The work surface of a mobile robot, from which arms pick up objects. Datum: platform centreline at floor level, x rearward.

- It rests on four posts of 20 mm diameter, tops at z = 355, with M5 threads at (-38, 0), (210, 0) and (30, ±112).
- A laser scanner at x = -100 looks out below to front and sides. Its top is at z = 350.
- The arm's pedestal begins at x = 248 and is 150 mm wide.
- The body below is 492 mm wide, from x = -196; its front corners are cut off from x = -137, which leaves a front edge 358 mm wide. From x = 140 it tapers to 158 mm at x = 422. The deck must not overhang it.
- A slot in the body's top, 20 mm long, at (197, -169), stays uncovered.
- Load: a 2.5 kg weight set down anywhere. Nothing may stand above the surface.
- It comes off for battery service.

20 a year.

A flat plate is enough here, and anything folded down at the edge would block the scanner. I laser-cut it from 4 mm 6061 and powder-coat it. Its underside stays 5 mm above the scanner.

The plate measures 435 × 454 mm. It follows the body's plan, set in from the edge. Behind x = 142 it narrows to the pedestal's 150 mm, which leaves the slot open, and it ends 1 mm short of the pedestal.

The front corners are the worst place for a load, about 220 mm outside the line through the nearest posts. There, 2.5 kg gives 24.5 × 0.22 = 5.4 N m. Over some 250 mm of plate that is 8 MPa, with a sag of about 1 mm. Edge ribs are not needed.

Four countersunk M5 screws lie flush, so objects slide freely, and they are all that holds the deck. The corners are rounded to 6 mm.

CAD program (build123d, mm):

```python
"""Deck. x and y are the platform's; z = 0 is the deck's underside, 355 mm above the floor."""

import math
from types import SimpleNamespace
from build123d import *

PITCH = {2: 0.4, 2.5: 0.45, 3: 0.5, 4: 0.7, 5: 0.8, 6: 1, 8: 1.25}  # ISO metric coarse
TAP_DRILL = {2: 1.6, 2.5: 2.05, 3: 2.5, 4: 3.3, 5: 4.2, 6: 5, 8: 6.8}
CLEAR = {2: 2.4, 2.5: 2.9, 3: 3.4, 4: 4.5, 5: 5.5, 6: 6.6, 8: 9}  # ISO 273 medium
COUNTERBORE = {2: 4.2, 2.5: 5, 3: 6, 4: 7.5, 5: 9, 6: 10.6, 8: 14}
SUNK_HEAD = 2.24  # ISO 10642, times the thread
HOLE_LEAD = 0.3
DECK = SimpleNamespace(top=359, thick=4, front=-188, front_half=178, shoulder=-140, half=227, waist=142)
DECK_POSTS = ((210, 0), (-38, 0), (30, 112), (30, -112))  # all stand in the scanner's blind quarter, toward the rear
PEDESTAL = SimpleNamespace(x=333, length=170, width=150, top=461, plate=4, lid=8, post=20, side_screws=(316, 440), end_screws=(326, 432), middle=378)
UP, DOWN = (0, 0, 1), (0, 0, -1)
HANGING = (Align.CENTER, Align.CENTER, Align.MAX)


def mirrored(half):
    return [*half, *((x, -y) for x, y in reversed(half))]


def broken(corners):
    """The points of a closed outline whose corners are (u, v) or (u, v, chamfer)."""
    points = []
    for k, corner in enumerate(corners):
        if len(corner) == 2:
            points.append(tuple(corner))
            continue
        for other in (corners[k - 1], corners[(k + 1) % len(corners)]):
            share = corner[2] / math.dist(corner[:2], other[:2])
            points.append((corner[0] + (other[0] - corner[0]) * share, corner[1] + (other[1] - corner[1]) * share))
    return points


def outline(corners, plane=Plane.XY):
    """A sketch of straight lines."""
    points = broken(corners)
    if sum(a[0] * b[1] - b[0] * a[1] for a, b in zip(points, points[1:] + points[:1])) < 0:
        points.reverse()
    with BuildSketch(plane) as sketch:
        Polygon(*points, align=None)
    return sketch.sketch


def holes(kind, d, depth, points, along=DOWN, blind=False, head=None, sunk=False, lead=HOLE_LEAD):
    """A pattern of holes. kind: drill, ream, bore (to a flat floor), tap or clear (for the screw M d); head: depth of a counterbore; lead: the chamfer of a fit."""
    return SimpleNamespace(kind=kind, d=d, size=CLEAR[d] if kind == "clear" else d, depth=depth, points=points, along=along, blind=blind, head=head, sunk=sunk,
                           lead=lead if kind in ("ream", "bore") else 0)


def drill(patterns):
    """Cuts patterns of holes into the part that is being built."""
    for h in patterns:
        with Locations(*(Plane(p, z_dir=-Vector(h.along)).location for p in h.points)):
            Cylinder(h.size / 2, h.depth, align=HANGING, mode=Mode.SUBTRACT)
            if h.blind and h.kind == "tap":
                Cylinder(TAP_DRILL[h.d] / 2, h.depth + 2 * PITCH[h.d], align=HANGING, mode=Mode.SUBTRACT)
            if h.head:
                Cylinder(COUNTERBORE[h.d] / 2, h.head, align=HANGING, mode=Mode.SUBTRACT)
            if h.lead:
                Cone(h.size / 2, h.size / 2 + h.lead, h.lead, align=HANGING, mode=Mode.SUBTRACT)
            if h.sunk:
                Cone(0.5, SUNK_HEAD * h.d / 2, SUNK_HEAD * h.d / 2 - 0.5, align=HANGING, mode=Mode.SUBTRACT)


def pierced(corners, circles=(), rounding=0):
    """A flat outline with round holes (x, y, diameter)."""
    with BuildSketch() as sketch:
        add(outline(corners))
        if rounding:
            fillet(sketch.vertices(), rounding)
        for x, y, d in circles:
            with Locations((x, y)):
                Circle(d / 2, mode=Mode.SUBTRACT)
    return sketch.sketch


def deck_face():
    rear = PEDESTAL.x - PEDESTAL.length / 2 - 1
    return pierced(mirrored([(DECK.front, DECK.front_half), (DECK.shoulder, DECK.half), (DECK.waist, DECK.half), (rear, PEDESTAL.width / 2)]), rounding=6)


def deck_holes():
    return [holes("clear", 5, DECK.thick, [(x, y, DECK.thick) for x, y in DECK_POSTS], sunk=True)]


face = deck_face()
thick = DECK.thick
patterns = deck_holes()

with BuildPart() as plate:
    extrude(face, amount=thick, dir=UP)
    drill(patterns)

result = plate.part
```
